Each servo rotor has two rows of eight magnets, and each row sits on a core that carries its flux and torque to the shaft.
- Shaft: 15.98 mm, with one 3 mm key that spans both cores, 8 mm in each. The key's top is 9.2 mm from the axis.
- Magnets: 28.2 mm long, with an inner radius of 11.5 mm and flat sides 0.9 mm high; neighbours stand 1 mm apart. They are bonded on and need locating while the glue cures.
- The rows must end up 7.5° apart, to cancel cogging.
- Length for each row: 28.5 mm.
- Peak torque: 1.91 N m a row, at up to 5000 rpm.
- 60,000 a year, so both rows should use the same piece.

A constant section with ribs and a keyway is what pressing iron powder does well, and the core needs no machining except its bore. That is bored to 16 mm, for a slip fit of 0.02 mm with adhesive.

The stagger costs no second tool. The keyway lies 3.75° from the middle of a magnet, so a core that is turned over puts its row 3.75° to the other side: 7.5° in all.

The body is 23 mm across, to match the magnets. Eight ribs, 0.8 mm wide and 0.5 mm high, leave 0.1 mm beside each magnet and stay below its flat sides. The keyway reaches 9.4 mm from the axis, 0.2 mm over the key, and leaves 2.1 mm of iron. It lies near a pole's middle, where the core carries least flux. The bore has a 0.4 mm lead-in at both ends, as either may go on first.

CAD program (build123d, mm):

```python
"""Rotor core."""

from build123d import *

LEAD_IN = 0.4
PLAY = 0.1
CORE_SEAT_D = 16
CORE_KEY_W = 3
CORE_KEY_DEEP = 1.8
STACK = 57
POLES = 8
STAGGER = 7.5
CORE_D = 23
FENCE_W = 0.8
FENCE_H = 0.5
ROW = STACK / 2
ROW_TURNS = (-STAGGER / 2, STAGGER / 2)  # from the key; the rear core is the front one turned over


def half_section(*points):
    """A profile of (radius, z) points, to revolve about z."""
    with BuildSketch(Plane.XZ) as profile:
        with BuildLine():
            Polyline(*points, close=True)
        make_face()
    return profile.sketch


def core_outline():
    with BuildSketch() as outline:
        Circle(CORE_D / 2)
        with PolarLocations(CORE_D / 2, POLES, 180 / POLES + ROW_TURNS[1]):
            Rectangle(2 * FENCE_H, FENCE_W)
    return outline.sketch


def core_keyway():
    """It lies 3.75 degrees from the middle of a pole, near where the core carries least flux."""
    with BuildSketch() as keyway:
        RectangleRounded(CORE_KEY_W + PLAY / 2, CORE_SEAT_D / 2 - CORE_KEY_DEEP + CORE_KEY_W + 2 * PLAY, 0.2, align=(Align.CENTER, Align.MIN))
    return keyway.sketch


def bore_profile(d, length):
    """(radius, z) of a bore with a lead-in at each end, from z = 0 to length."""
    return [(d / 2 + LEAD_IN, 0), (d / 2, LEAD_IN), (d / 2, length - LEAD_IN), (d / 2 + LEAD_IN, length)]


with BuildPart() as core:
    extrude(core_outline(), ROW)
    revolve(half_section((0, 0), *bore_profile(CORE_SEAT_D, ROW), (0, ROW)), mode=Mode.SUBTRACT)
    extrude(core_keyway(), ROW, mode=Mode.SUBTRACT)

result = core.part
```
